This part holds a chiller's mains cable gland and three signal sockets on the outside of its rear wall. It is fitted out on the bench. 400 a year.

Positions are (left, up) from the gland's axis, seen from behind.

- Gland: M50 thread, sealing washer 60 across, lock nut inside; cable 30 thick.
- Upright D-sub sockets, mounted from inside, each with two M3 posts: 25-pin at (−39, −1), shell 38.4 long, posts 47 apart; 9-pin at (−59, −1), 16.3 and 25; 15-pin at (−81, −5), 24.7 and 33.3. Shells are 7.9 wide and stand 6 before their flanges. Plugs need most of that.
- Wall: M4 screws at (−71, 27), (26, 27), (−84, −46), (24, −46).
- An earth screw with an 8 washer, at (−85, 29), must stay reachable.
- Room: 33.5 to the left, 34 up, 64 down.
- Indoor air; the gland is tightened by spanner.

The plate has to be stiff enough for a gland nut, yet thin enough for plugs. At 1.52 thick, 4.5 of the sockets' 6 mm shells still stand out; a 3 mm plate would leave only 3.

It is laser-cut from 304 sheet, deburred and passivated. Bare stainless steel needs no paint, which the gland would scratch as it is tightened.

- The outline is 124 x 86.4. It reaches 32 left of the gland's axis, so the 60 washer seats wholly on metal with 2 to spare.
- The gland's hole is 50.5, a quarter millimetre clear all round.
- Each socket has an 11 wide slot, 2 longer than its shell, and 3.2 holes for the M3 posts. The nearest slot stays 3.5 from the gland's washer, so the seal is not broken.
- The upper right corner is cut out by 14 x 9.4. The earth screw's washer then lies 3 and 1 clear of the edges, and can be undone with the plate in place.

CAD program (OpenSCAD, mm):

```openscad
// Entry plate. Carries the cable gland and the signal sockets; its inner face lies on x = 0.
// Seen from behind, y runs to the left and z up; the gland's axis lies at y = 150, z = 1025.

$fn = 96;

SIDES = [-1, 1];  // below and above a socket's middle
T_TANK = 1.52;
CLEAR_4 = 4.5;
GLAND_THREAD = 50;
HEIGHT = 1075;
SEAM = 0.6;
ROOF_EDGE = HEIGHT - 16;
GLAND_AT = [150, 1025];
ENTRY_SCREWS = [[79, 1052], [176, 1052], [66, 979], [174, 979]];

// IEC 60807-3: shell, screw spacing
DSUB_9 = [16.3, 25];
DSUB_15 = [24.7, 33.3];
DSUB_25 = [38.4, 47];
ENTRY_SOCKETS = [[DSUB_25, 111, 1024], [DSUB_9, 91, 1024], [DSUB_15, 69, 1020]];  // D-sub: size, y, z

top = ROOF_EDGE - SEAM;
corner_r = 2;

// The profiles below are drawn with y to the right and z up.

module outline() {
    offset(r = corner_r) offset(delta = -corner_r)      // outer corners
        offset(r = -corner_r) offset(delta = corner_r)  // inner corner
            polygon([[58, 972], [182, 972], [182, top], [72, top], [72, 1049], [58, 1049]]);
}

module holes(d, points) {
    for (p = points)
        translate(p) circle(d = d);
}

// Upright cut-outs for D-subs that are mounted from behind.
module dsub_cutouts(sockets) {
    for (socket = sockets) {
        shell = socket[0][0];
        screws = socket[0][1];
        translate([socket[1], socket[2]]) {
            square([11, shell + 2], center = true);
            holes(3.2, [for (s = SIDES) [0, s * screws / 2]]);
        }
    }
}

module plate() {
    translate([-T_TANK, 0, 0])
        rotate([90, 0, 90])
            linear_extrude(height = T_TANK)
                difference() {
                    outline();
                    holes(GLAND_THREAD + 0.5, [GLAND_AT]);
                    holes(CLEAR_4, ENTRY_SCREWS);
                    dsub_cutouts(ENTRY_SOCKETS);
                }
}

plate();
```
